This upright pipe feeds 40 to 40.6 mm table tennis balls from a hopper down to a feed wheel, and is also all that holds the hopper up. Its foot stands on the floor of a plastic socket of 51.2 mm bore and 33 mm depth, below which the ball passage is 44 mm wide. Measured from that floor, the hopper's spout has a shoulder at 158.5 mm, with a bore of at least 51.15 mm reaching 39.5 mm down from it. M3 screws come in from the front at 12 mm in the socket and 127 mm in the spout, and a fixed cover with a 51.3 mm hole surrounds the pipe from 93 to 96 mm. The full hopper weighs about 1.1 kg, and someone may lean on its rim with 50 N, 190 mm off the axis. Yearly need: 2,000, for indoor use.

Balls must run through without a ledge, so the bore is set first: 44 mm, the same as the passage below. The sockets leave room for 50.8 mm outside, with 0.35 to 0.4 mm of play, and that makes the wall 3.4 mm.

Strength does not decide it. Leaning gives 50 x 0.19 = 9.5 N m, and 9,500 / 5,630 mm³ is 1.7 MPa. The wall earns its thickness at the screws instead: an M3 thread gets nearly seven turns in it, so no nuts or inserts are needed inside the ball path.

A sawn length of 6063-T6 tube does the whole job. It is cut to 158.5 mm, so that it stands on the socket's floor and the spout's shoulder rests on its top. The weight then passes through end faces, and the two screws only keep the joints from lifting or turning. Anodising follows.

The part in CadQuery (millimetres):

```python
"""Neck."""

import cadquery as cq

Z_BASE = 112
NECK_SEAT = 172
NECK_SCREW = 184
Z_SPOUT = 403
SPOUT_L = 39.5
SPOUT_SCREW = 8
NECK_D = 50.8
NECK_WALL = 3.4

NECK_L = Z_SPOUT + SPOUT_L - Z_BASE - NECK_SEAT

holes = (
    cq.Workplane("XZ")
    .pushPoints([(0, NECK_L - SPOUT_L + SPOUT_SCREW), (0, NECK_SCREW - NECK_SEAT)])
    .circle(3 / 2)
    .extrude(NECK_D)
)

neck = (
    cq.Workplane("XY")
    .circle(NECK_D / 2)
    .circle(NECK_D / 2 - NECK_WALL)
    .extrude(NECK_L)
    .cut(holes)
)

result = neck
```
